- End stop for a vacuum gripper's tilting frame, hit at about 22°/s each time a panel is turned upright.
- Datum: the tilt axis, which is level. The post's flat face, 60 mm wide over its rounded corners, stands 30 mm from it.
- At the end of the swing a flat painted steel plate must stand upright, parallel to that face and 80 mm from the datum. It closes like a door, from below.
- The stop's centre is 96 mm above the datum; the plate reaches to 125 mm above.
- The post offers one M8 thread at that centre, 14 mm deep.
- Force at rest: up to 5,800 N.
- The plate's paint should survive, and nothing metal may touch it.
- A worn stop must come off with one tool. 40 a year.

The two faces leave 80 − 30 = 50 mm, so that is the length, and the stop needs no adjustment. Acetal is hard enough to keep the angle and soft enough to spare the paint. It turns cleanly from 50 mm rod, whose top edge stays at 121 mm, inside the plate.

One M8 screw holds it. An 18 mm counterbore, 30 mm deep, takes head and washer and leaves a 20 mm web under them. The head ends about 20 mm below the striking face, so the plate can't reach it even when the face is worn.

The plate meets the lower rim first. A 6 mm radius keeps that edge from chipping. The flat ring that remains runs from 18 to 38 mm diameter, 880 mm². At 5,800 N it carries 6.6 MPa, low for acetal.

The part in FreeCAD (millimetres):

```python
"""Bumper. Its origin is the middle of its seat on the post, 30 mm out from the tilt axis and 96 mm above it; z points level, towards the plate."""

import FreeCAD as App
import Part
from FreeCAD import Vector

CLEAR = {3: 3.4, 4: 4.5, 6: 6.6, 8: 9, 10: 11, 12: 13.5, 16: 17}
PIVOT_H = 80
TUBE = 60
BUMPER_D = 50
BUMPER_R = 6
BUMPER_L = PIVOT_H - TUBE / 2
BUMPER_BORE, BUMPER_WEB = 18, 20

part = Part.makeCylinder(BUMPER_D / 2, BUMPER_L)
top_edges = [e for e in part.Edges if e.CenterOfMass.z > BUMPER_L - 0.01]
part = part.makeFillet(BUMPER_R, top_edges)

hole = Part.makeCylinder(CLEAR[8] / 2, BUMPER_L + 2, Vector(0, 0, -1))
bore = Part.makeCylinder(BUMPER_BORE / 2, BUMPER_L - BUMPER_WEB + 1, Vector(0, 0, BUMPER_WEB))
part = part.cut(hole).cut(bore)

result = part
Part.show(result)
```
